- Fixed half of a fold-up ramp's hinge, at a treadmill's left rear corner. It also bears the end of the side cover.
- Datum: the frame's centre at mid-length on the floor; x outward, y to the rear, z up. Millimetres.
- Support: frame top at z 332, x 756 to 800, back to y 777, but open from y 700 to 746, where the roller's axle is let in; only the 1.5 mm outer skin runs on there. M6 threads at x 778, y 645 and 758.
- Hinge axis: y 788, z 328. Two welded knuckles of 16 diameter belong to this part, at x 715 to 741 and 769 to 795. The ramp's own lie between and inside them.
- Cover: 2 mm sheet, top at z 338, inner edge at x 688. The surface must be flush.
- A deck hanger ends at y 633.
- Loads: 1,500 N on the ramp, of which 820 N reach the inner knuckle; 1,000 N from a foot on the cover. The raised ramp leans on this part.
- 60 a year.

The inner knuckle is the hard case: its middle is 28 mm inboard of the frame, so the leaf must carry it as a bracket. Between frame and cover surface there are 6 mm, and I use all of them in a flat S235 plate. I estimate 140 MPa at the inner tongue under 820 N, still to be tested.

The plate starts at y 636, clear of the hanger, and is at full thickness out from x 704. A 45 mm radius rounds its inner corner. Two short tongues reach back to the knuckles.

Beyond x 704 the plate runs on to 694 as a ledge, milled down by 2 mm. The cover's end lies on it, flush with the leaf, and is supported under a foot. The rebate gives the leaf a hand.

It is laser cut, rebated and tumbled, then powder coated with its knuckles. Two 6.6 mm holes take the screws.

The part in CadQuery (millimetres):

```python
"""Hinge leaf, drawn upside down: x and y run from the datum, +z points down, and z 0 is at mid-thickness, 335 above the floor."""

import math
import cadquery as cq

SIDE_X = 800
SIDE_TOP = 336
PLATE_T = 4
WEB_X = 756
FLANGE_TOP = SIDE_TOP - PLATE_T
SCREW_X = (WEB_X + SIDE_X) / 2
COVER_SCREW_Y = (645, 758)
COVER_T = 2
COVER_IN = 688
COVER_TOP = SIDE_TOP + COVER_T
LEAF_T = COVER_TOP - FLANGE_TOP
LEAF_FROM = (704, 636)
LEAF_CORNER = 45
LEDGE_X, LEDGE_CORNER = COVER_IN + 6, 4  # beyond its seam a leaf runs on as a ledge, on which the cover's end lies
HINGE_Y, HINGE_Z, RAMP_SLOPE, RAMP_FOLD = 788, 328, 24, 127
KNUCKLE_D = 16
KNUCKLE_L = 26
KNUCKLE_X = [COVER_IN + k * (KNUCKLE_L + 1) for k in range(4)]
COVER_END = HINGE_Y - (KNUCKLE_D / 2 + (COVER_TOP - HINGE_Z) * math.sin(math.radians(RAMP_FOLD - RAMP_SLOPE - 90))) / math.cos(math.radians(RAMP_FOLD - RAMP_SLOPE - 90))
CLEAR = {2.5: 2.9, 3: 3.4, 4: 4.5, 5: 5.5, 6: 6.6, 8: 9, 10: 11, 12: 13.5}

root = HINGE_Y - math.sqrt((KNUCKLE_D / 2) ** 2 - (FLANGE_TOP - HINGE_Z) ** 2)
tongues = [p for x in KNUCKLE_X[1::2] for p in ((x, COVER_END), (x, root), (x + KNUCKLE_L, root), (x + KNUCKLE_L, COVER_END))]

leaf = (
    cq.Workplane("XY")
    .polyline([(SIDE_X, LEAF_FROM[1]), LEAF_FROM, (LEAF_FROM[0], COVER_END), *tongues, (SIDE_X, COVER_END)])
    .close()
    .extrude(LEAF_T / 2, both=True)
    .edges("|Z and <X and <Y")
    .fillet(LEAF_CORNER)
)
ledge = (
    cq.Workplane("XY", origin=(LEDGE_X, LEAF_FROM[1], COVER_T - LEAF_T / 2))
    .box(SIDE_X - LEDGE_X, COVER_END - LEAF_FROM[1], LEAF_T - COVER_T, centered=False)
    .edges("|Z and <X and <Y")
    .fillet(LEDGE_CORNER)
    .translate((0, 0, 0))
)
leaf = (
    leaf.union(ledge)
    .faces(">Z")
    .workplane(origin=(0, 0, 0))
    .pushPoints([(SCREW_X, y) for y in COVER_SCREW_Y])
    .hole(CLEAR[6])
)

result = leaf
```
